On the front deck of an indoor robot car, a hood is needed that carries the servo which pans the camera and shelters a distance sensor 46 wide and 21.6 high. With x across, y rearward from the car's middle and z up from the deck, it is held by M3 threads in the deck at x ±35, y -72.75 and -12.75, and may reach from y -79 to -4; a front plate hangs from its top on two M3 screws at x ±19.7, y -68.3. The servo's output stands upright at x 0, y -42.2, its case is 22.5 x 11.8 centred on y -36.95 and reaches 15.9 below its ears, its M2 ear holes lie at y -50.95 and -22.95, its lead leaves the case's front end, and it stalls at 0.15 N m; 4,000 hoods are needed a year.

The hood has to hold a servo by its ears and leave room beneath for the sensor's leads. I fold it from 1.5 mm 5052 sheet, 54.5 wide, 67.5 long and 30.5 high. The servo then ends 14.6 above the deck. Stalled, it loads its ear screws with 0.15 / 0.028 = 5.4 N each, which the sheet takes easily.

Four feet turn outward, where a screwdriver reaches them from above. The walls stop 0.5 short of the deck, so that only the feet bear. Their holes are 3.6 for M3 screws, because four bends add up their errors.

The servo's window has 0.5 of play. A notch 4.6 wide at its front lets the lead through as the servo goes in from above, and runs on as the front screw's slot. The rear screw's hole leaves only 1.4 of sheet to the window, so it is drilled after cutting.

The model, in CadQuery:

```python
"""Sensor housing. Hood on four feet that carries the pan servo. It stands on z = 0."""

import cadquery as cq

T = 1.5
BEND_R = 1.5  # the least that 5052 bears
BEND_OUT = BEND_R + T
RELIEF = 1.5
CLEAR = {1.6: 1.8, 2: 2.2, 2.5: 2.7, 3: 3.4, 4: 4.3}  # clearance holes by thread
HOUSING_W, HOUSING_H, HOUSING_FRONT, HOUSING_REAR = 54.5, 30.5, -76.5, -9
FOOT_X, FOOT_W, FOOT_HOLE, WALL_GAP = 35, 7.5, 3.6, 0.5  # only the feet touch the deck; their wide holes take up four bends
FOOT_YS = (HOUSING_FRONT + FOOT_W / 2, HOUSING_REAR - FOOT_W / 2)
ROOF_SCREW_X, ROOF_SCREW_Y = 19.7, -68.3
SERVO_L = 22.5
SERVO_W = 11.8
SERVO_AXIS = 6
SERVO_HOLE_PITCH = 28
SERVO_MID = SERVO_AXIS - SERVO_L / 2
SERVO_HOLES = (SERVO_MID + SERVO_HOLE_PITCH / 2, SERVO_MID - SERVO_HOLE_PITCH / 2)
SERVO_WINDOW_PLAY, SERVO_LEAD_NOTCH = 0.5, (4.6, 1.7)  # the notch passes the servo's lead and lies under its ear
PAN_Y = -42.2
PAN_SERVO_HOLES = [(0, PAN_Y - SERVO_HOLES[1])]

half, notch = HOUSING_W / 2, FOOT_W + RELIEF
length, height = HOUSING_REAR - HOUSING_FRONT, HOUSING_H - WALL_GAP

base = cq.Workplane("XY", origin=(0, HOUSING_FRONT, WALL_GAP))
inside = (
    base.box(HOUSING_W - 2 * T, length, height - T, centered=(True, False, False))
    .edges("|Y and >Z")
    .fillet(BEND_R)
)
housing = (
    base.box(HOUSING_W, length, height, centered=(True, False, False))
    .edges("|Y and >Z")
    .fillet(BEND_OUT)
    .cut(inside)
)

# bend reliefs
housing = housing.cut(
    cq.Workplane("XY")
    .pushPoints([(0, HOUSING_FRONT + notch / 2), (0, HOUSING_REAR - notch / 2)])
    .rect(HOUSING_W + 2, notch)
    .extrude(BEND_OUT + 1)
)

foot = (
    cq.Workplane("XZ")
    .moveTo(FOOT_X, 0)
    .lineTo(half + BEND_R, 0)
    .tangentArcPoint((half - T, BEND_OUT), relative=False)
    .lineTo(half - T, BEND_OUT + 1)
    .lineTo(half, BEND_OUT + 1)
    .lineTo(half, BEND_OUT)
    .tangentArcPoint((half + BEND_R, T), relative=False)
    .lineTo(FOOT_X, T)
    .close()
    .extrude(FOOT_W / 2, both=True)
    .union(cq.Workplane("XY").center(FOOT_X, 0).circle(FOOT_W / 2).extrude(T))
    .cut(cq.Workplane("XY").center(FOOT_X, 0).circle(FOOT_HOLE / 2).extrude(T))
)
for y in FOOT_YS:
    for turn in (0, 180):
        housing = housing.union(foot.rotate((0, 0, 0), (0, 0, 1), turn).translate((0, y, 0)))

roof = cq.Workplane("XY", origin=(0, 0, HOUSING_H))
window = (  # micro servo window
    roof.center(0, PAN_Y - SERVO_MID)
    .rect(SERVO_W + SERVO_WINDOW_PLAY, SERVO_L + SERVO_WINDOW_PLAY)
    .extrude(-T)
)
lead = roof.center(0, PAN_Y - SERVO_AXIS)  # notch for its lead, which runs on as the front screw's slot
lead_notch = lead.rect(SERVO_LEAD_NOTCH[0], 2 * SERVO_LEAD_NOTCH[1]).extrude(-T)
screw_slot = lead.slot2D(2 * (SERVO_HOLES[0] - SERVO_AXIS) + CLEAR[2], CLEAR[2], 90).extrude(-T)
roof_screws = (
    roof.pushPoints([(-ROOF_SCREW_X, ROOF_SCREW_Y), (ROOF_SCREW_X, ROOF_SCREW_Y)])
    .circle(CLEAR[3] / 2)
    .extrude(-T)
)
servo_screws = roof.pushPoints(PAN_SERVO_HOLES).circle(CLEAR[2] / 2).extrude(-T)

result = (
    housing.cut(window)
    .cut(lead_notch)
    .cut(screw_slot)
    .cut(roof_screws)
    .cut(servo_screws)
)
```
